- Holds a flat motor plate against a round rail, and lets it slide along the rail while a drive belt is being tightened.
- Rail: 21.34 mm outside. The plate's face touches it, so the rail's axis is 10.67 mm from that face.
- The plate is 3 mm thick, with 4.5 mm holes 21 mm to either side of the rail's axis.
- Two of these sit on each of two rails, 62 mm apart along the rail.
- Belt pull tips the plate and tries to lift it off with up to 40 N at one strap.
- Four needed, for one rig.

This is a saddle: a bow over the pipe and two ears flat on the plate. The bow follows the pipe at 10.67 mm radius with no added clearance. It lies snug when the screws are tight and slides when they are eased.

I print it in solid PETG on its side, so the layers run round the pipe. Standing on its ears, it would carry the pull across its layers.

The bow is 3 mm thick and 12 mm wide. The ears are 3.5 mm thick, because they bend: 20 N on each at 7.3 mm from screw to bow gives 147 N mm, over 24.5 mm³ that is 6 MPa. The ears' 4.5 mm holes match the plate and clear M4 screws. The ears' corners are chamfered by 3 mm.

CAD program (CadQuery, mm):

```python
"""Pipe strap. Lies snug round a pipe along z, its ears toward -x and flat on the plate."""

import cadquery as cq

PIPE_D = 21.34
BOARD_HOLE_D = 4.5
STRAP_WIDTH = 12
STRAP_WALL = 3
STRAP_EAR = 3.5
STRAP_SCREW = 21  # from the pipe's axis

foot = -PIPE_D / 2

ears = (
    cq.Workplane("YZ", origin=(foot, 0, 0))
    .rect(2 * STRAP_SCREW + STRAP_WIDTH, STRAP_WIDTH)
    .extrude(STRAP_EAR)
    .edges("|X")
    .chamfer(STRAP_WIDTH / 4)
    .faces(">X")
    .workplane(origin=(0, 0, 0))
    .pushPoints([(-STRAP_SCREW, 0), (STRAP_SCREW, 0)])
    .hole(BOARD_HOLE_D)
)


def bow(radius):
    return (
        cq.Workplane("XY")
        .moveTo(foot, -radius)
        .lineTo(0, -radius)
        .threePointArc((radius, 0), (0, radius))
        .lineTo(foot, radius)
        .close()
        .extrude(STRAP_WIDTH / 2, both=True)
    )


strap = ears.union(bow(PIPE_D / 2 + STRAP_WALL)).cut(bow(PIPE_D / 2))

result = strap
```
